Two upright posts carry the shoulders of a hand-moved puppet controller, and they need a tie between them. The posts are 24 mm square aluminium, and their facing sides stand 154 mm apart. On one line, 242.5 mm above the base, each facing side has an 8.00 mm socket, 3.5 mm deep. An M5 countersunk screw comes through each post from its outer side and reaches 11 mm past the facing side.

The tie must set the posts' spacing and keep them square. With both hands pushing at full height, and the posts' feet taken as hinges, each end sees 5.1 N m of bending. Hands pushed apart pull along it with 21 N. It is used indoors. We need one a year.

The spacing has to come from the part itself, so I use a round bar with a shoulder at each end, 154 mm from face to face. It is turned from 12 mm bright 6061-T6 bar, which keeps its outside as bought.

Bending decides the diameter. At the tapped end the section modulus is π/32 x (12⁴ − 5⁴) / 12 = 164 mm³, so 5.1 N m gives 31 MPa.

A spigot, 7.96 mm across and 3 mm long, enters each socket. It is 0.5 mm shorter than the socket is deep, so the shoulder seats first. The spigot locates the bar and takes side load, and the screw only has to clamp. An M5 thread runs 16 mm deep from each spigot's end; the screw fills 14 mm of it. The spigots' ends have 0.3 mm chamfers to start them.

The part in build123d (millimetres):

```python
"""Crossbar."""

from collections import namedtuple
from build123d import *

LEAD_IN = 0.3  # chamfer at the ends of the spigots
POST, POST_X = 24, 89
BAR_D = 12
BAR_L = 2 * POST_X - POST
BAR_SPIGOT_D = 8
BAR_SPIGOT_L = 3
SPIGOT_PLAY = 0.04
UNC4 = 2.85
Z = Vector(0, 0, 1)
ON_BASE = (Align.CENTER, Align.CENTER, Align.MIN)
PITCH = {2: 0.4, 2.5: 0.45, UNC4: 0.635, 3: 0.5, 4: 0.7, 5: 0.8}
Drilled = namedtuple("Drilled", "at along d depth tap tap_depth sink ream", defaults=(0, 0, 0, 0))  # depth: to the drill's point
DRILL_POINT = 0.3  # its length, in diameters


def tapped(at, along, size, depth):
    return Drilled(Vector(at), Vector(along).normalized(), 2.3 if size == UNC4 else size - PITCH[size], depth + 3.5 * PITCH[size], size, depth)


BAR_HOLES = [tapped(-Z * BAR_SPIGOT_L, Z, 5, 16), tapped(Z * (BAR_L + BAR_SPIGOT_L), -Z, 5, 16)]


def turned(profile, plane=Plane.XY, mode=Mode.ADD):
    """Revolves (diameter, height) corners about the plane's normal."""
    with BuildSketch(Plane(plane.origin, plane.x_dir, -plane.y_dir), mode=Mode.PRIVATE) as section:
        Polygon(*[(d / 2, z) for d, z in profile], align=None)
    revolve(section.sketch, Axis(plane.origin, plane.z_dir), mode=mode)


def drill(holes):
    for h in holes:
        wide = h.tap or h.ream or h.d
        mouth = [(h.sink, 0), (wide, (h.sink - wide) / 2)] if h.sink else [(wide, 0)]
        thread = [(h.tap, h.tap_depth), (h.d, h.tap_depth)] if h.tap else []
        profile = [(0, -0.1), (mouth[0][0], -0.1), *mouth, *thread, (h.ream or h.d, h.depth - DRILL_POINT * h.d), (0, h.depth)]
        turned(profile, Plane(h.at, z_dir=h.along), Mode.SUBTRACT)


with BuildPart() as bar:
    with Locations(-Z * BAR_SPIGOT_L):
        Cylinder((BAR_SPIGOT_D - SPIGOT_PLAY) / 2, BAR_L + 2 * BAR_SPIGOT_L, align=ON_BASE)
    chamfer(bar.edges().filter_by(GeomType.CIRCLE), LEAD_IN)
    Cylinder(BAR_D / 2, BAR_L, align=ON_BASE)
    drill(BAR_HOLES)

result = bar.part
```
